Behind each of two charging slots in a robotic mower's nose, something must hold a sprung contact and guide the dock's blade, 10 mm wide and 4 mm high, into it. Measured from the slot's middle and from the flat seat on the hull, the shell's slot is 48 by 31 mm, the shell's inner face lies 34 mm ahead at the inboard end and 25 mm at the outboard end, and two hull bosses for 2.9 mm screws, whose ends are the seat, stand 18 mm inboard, 9 mm above and below, and 11 mm out from the hull's wall. The contact is a jaw of thin strip, 8 mm open, with 14 mm legs and flared wings from 7 mm below the middle to 13.5 mm above, whose tab is screwed down 12 mm below the middle, and a blade that arrives off-centre must not bend it for good; a 3 mm lead leaves at the back, rain gets in, and left and right slots together need 40,000 a year.

The two slots are mirror images, so I make the pocket symmetrical top to bottom: turned over, it serves the other side, and one mould is enough. That costs a second contact boss, 12 mm above the middle, which stays empty.

It is an ABS box with 2.2 mm walls and a 2.5 mm floor, which also insulates the contact. The inside is about 48.6 by 33 mm, just over the slot. The mouth is cut on a slant that follows the nose and stays a few millimetres behind the shell.

Four ribs stand behind the jaw, two to each leg, and follow leg and wing, up to about 2 mm away. A stray blade bends the strip only until it lies on them, and then pushes the mower into line. The same four ribs stop the jaw turning on its single screw: 17 mm above the screw they stand 0.6 mm from the jaw's root, and stop it after 2 degrees. Small ribs beside the tab, 0.2 mm from it and at most 3 mm from the screw, would let it turn by 4. As the pocket is also used turned over, they would need twins beside the empty boss, and those would be in the way: they would start 9 mm above the middle, the jaw runs on to 13.5 mm, and at 1.2 mm high they would hold its upper end that far off the floor. So the tab has no ribs of its own. A 4 mm hole in the floor lets the lead out.

CAD program (CadQuery, mm):

```python
"""Charge pocket. y and z run from the slot's middle, z up and -y inboard; the seat on the hull is at x = -383, and the mouth faces -x."""

import math
import cadquery as cq

WALL = 3.0
DRAFT = 1.0
FINE = 0.6  # draft of ribs, bores and tall walls
SMALL_PILOT = 2.3
SLOT_Y, SLOT_Z, SLOT_W, SLOT_H = 68, 128.5, 48, 31  # charging slots


def tan(angle):
    return math.tan(math.radians(angle))


def across(x):
    """The workplane across the pocket at x, with y and z as its axes."""
    return cq.Workplane("YZ", origin=(x, 0, 0))


def flared(w, h, r, start, end):
    """A rounded block of w by h at start, which widens toward end by the draft."""
    by = abs(end - start) * tan(DRAFT)
    near = cq.Sketch().rect(w, h).vertices().fillet(r)
    far = cq.Sketch().rect(w + 2 * by, h + 2 * by).vertices().fillet(r + by)
    return across(start).placeSketch(near, far.moved(cq.Location(cq.Vector(0, 0, end - start)))).loft(ruled=True)


POCKET_BACK, POCKET_SCREWS, CONTACT_SCREW_Z = -383, [(50, SLOT_Z - 9), (50, SLOT_Z + 9)], SLOT_Z - 12
POCKET_FLOOR, POCKET_MOUTH = POCKET_BACK - 2.5, [(-413.5, -32), (-401, 32)]
CONTACT_BASE = 11.4
CONTACT_LEG = 14
CONTACT_LEAN = 8
CONTACT_FLARE = 55
CONTACT_BEND = 1.6
POCKET_ROUND, CONTACT_TAB = 1.1, 16
CONTACT_STOP, CONTACT_STOP_Z = 6.3, 4  # the ribs behind the jaw
CONTACT_FOOT = CONTACT_BASE / 2 - CONTACT_BEND * tan(45 + CONTACT_LEAN / 2)  # half of the jaw's flat floor


def jaw_backs():
    """Ribs that follow leg and wing, 2 mm behind them: they take an off-centre blade's push, steer the mower in, and stop the jaw turning on its screw."""
    knee, tip = CONTACT_LEG - 1, 8
    root = POCKET_FLOOR + 0.5
    section = [
        (root, CONTACT_STOP),
        (POCKET_FLOOR - knee, CONTACT_STOP + 0.15),
        (POCKET_FLOOR - knee - tip / tan(CONTACT_FLARE), CONTACT_STOP + tip),
        (root, CONTACT_STOP + tip + 0.4),
    ]
    length = root + 420
    slim = 2 * length * tan(FINE)
    blade = (
        cq.Workplane("YZ", origin=(root, 0, CONTACT_STOP_Z))
        .rect(60, 2.2)
        .workplane(offset=-length)
        .rect(60 - slim, 2.2 - slim)
        .loft(ruled=True)
    )
    rib = cq.Workplane("XY").polyline(section).close().extrude(10, both=True).intersect(blade)
    return rib.mirror("XZ", union=True).mirror("XY", union=True)


def make_charge_pocket():
    """Its mouth follows the nose; turned over, it serves the other slot."""
    pocket = flared(SLOT_W + 5, SLOT_H + 6.5, 6, POCKET_BACK, -416)
    pocket = pocket.cut(flared(SLOT_W + 0.6, SLOT_H + 2.1, 4, POCKET_FLOOR, -417))
    floor_edges = cq.selectors.BoxSelector((POCKET_FLOOR - 0.1, -30, -30), (POCKET_FLOOR + 0.1, 30, 30))
    pocket = pocket.edges(floor_edges).fillet(POCKET_ROUND)

    # the contact's tab lies flat
    tab_w, tab_h, by = 2 * CONTACT_FOOT + 1, 2 * CONTACT_TAB + 0.6, 2 * WALL * tan(DRAFT)
    pocket = pocket.cut(
        across(POCKET_FLOOR)
        .rect(tab_w, tab_h)
        .workplane(offset=-WALL)
        .rect(tab_w + by, tab_h + by)
        .loft(ruled=True)
    )

    mouth = cq.Workplane("XY").polyline([*POCKET_MOUTH, (-430, 32), (-430, -32)]).close().extrude(30, both=True)
    pocket = pocket.cut(mouth).union(jaw_backs())

    spots = [(0, s * (SLOT_Z - CONTACT_SCREW_Z)) for s in (-1, 1)]
    pocket = pocket.union(across(POCKET_BACK - 1).pushPoints(spots).circle(6.6 / 2).extrude(9, taper=DRAFT))

    # cored holes for thread-forming screws; SMALL_PILOT is their mean diameter
    depth = POCKET_BACK + 9 - POCKET_FLOOR
    pilot = SMALL_PILOT + depth * tan(FINE)
    pocket = pocket.cut(across(POCKET_FLOOR).pushPoints(spots).circle(pilot / 2).extrude(depth, taper=FINE))

    screws = [(y - SLOT_Y, z - SLOT_Z) for y, z in POCKET_SCREWS]
    floor = POCKET_BACK - POCKET_FLOOR
    pocket = pocket.cut(across(POCKET_FLOOR).pushPoints(screws).circle(3.3 / 2).extrude(floor))
    return pocket.cut(across(POCKET_FLOOR).circle(4 / 2).extrude(floor))


result = make_charge_pocket()
```
